Pressing this part turns a small quadcopter on and off. Heights are in mm above the main board, where a switch's round plunger, 3.4 across, ends at 18.0, moves 0.25 and needs 2 N. The hull's top skin is at 19.4, with a 9.65 hole on the plunger's axis whose inner rim lies at 15.6. The board floats on rubber, so the hull may not rub on the part or hold it down, and the part must not come out when the aircraft is upside down. The maker needs 100,000 a year, and fits the part before the hull is closed.

A plain ABS cap on the plunger is enough, since the switch brings its own spring and stops.

The cap is 9.2 across at its foot, which leaves 0.22 all round in the hull's hole for the floating board, or 0.17 on one side where the socket's play sets the cap off centre. It ends at 19.6, just proud of the skin, so a finger finds it but a bag seldom presses it. The upper edge is rounded by 0.5.

A 3.5 socket, 4.0 deep with a lead-in, slips on the 3.4 plunger, and a 1 mm³ drop of epoxy in its end holds it. The gap round the plunger has room for 1.9 mm³, so none runs down to the switch. A smooth press fit is too tight: 0.08 of grip in ABS of 2,300 MPa gives about 23 MPa on 37 mm² of plunger, and at a friction of 0.25 such a cap takes about 210 N to push home, where a small tact switch stands some 30 to 50 N. The socket leaves 1.6 of plastic above the plunger.

Below the hull, a flange 11.6 across and 1.2 thick is wider than the hole, so the cap cannot leave even if the glue fails. The flange lies 0.4 under the hole's rim, and so does not hold the switch down.

The part in CadQuery (millimetres):

```python
"""Button. A cap, glued on the switch's long plunger before the hull is closed.

z runs up from the aircraft's feet: the main board's top is at z = 26.2. The plunger's axis is x = y = 0.
"""

import cadquery as cq

WALL = 1.2
FINE_DRAFT = 0.6
PLUNGER_PLAY = 0.1  # on the diameter: the socket slips on, and a drop of epoxy in its end holds it
LEAD_IN = 0.5
BUTTON_D = 9.2
BUTTON_TOP = 45.8
BUTTON_FLANGE_Z = 41.4
SWITCH_H = 3.5
PLUNGER_D = 3.4
PLUNGER_H = 14.5
MAIN_BOARD = (-49, 27, 18.5, 25.2, 1)


def plunger_socket():
    """A cored hole with a lead-in at its mouth."""
    r = (PLUNGER_D + PLUNGER_PLAY) / 2
    mouth = BUTTON_FLANGE_Z - WALL
    end = sum(MAIN_BOARD[3:]) + SWITCH_H + PLUNGER_H
    return (
        cq.Workplane("XZ")
        .polyline([(0, mouth - 0.01), (r + LEAD_IN, mouth - 0.01), (r, mouth + LEAD_IN), (r, end), (0, end)])
        .close()
        .revolve(360, (0, 0, 0), (0, 1, 0))
    )


flange = BUTTON_FLANGE_Z
cap = (
    cq.Workplane("XY", origin=(0, 0, flange - 0.1))
    .circle(BUTTON_D / 2)
    .extrude(BUTTON_TOP - flange + 0.1, taper=FINE_DRAFT)
    .faces(">Z")
    .edges()
    .fillet(0.5)
)
rim = cq.Workplane("XY", origin=(0, 0, flange - WALL)).circle((BUTTON_D + 2.4) / 2).extrude(WALL)

result = cap.union(rim).cut(plunger_socket())
```
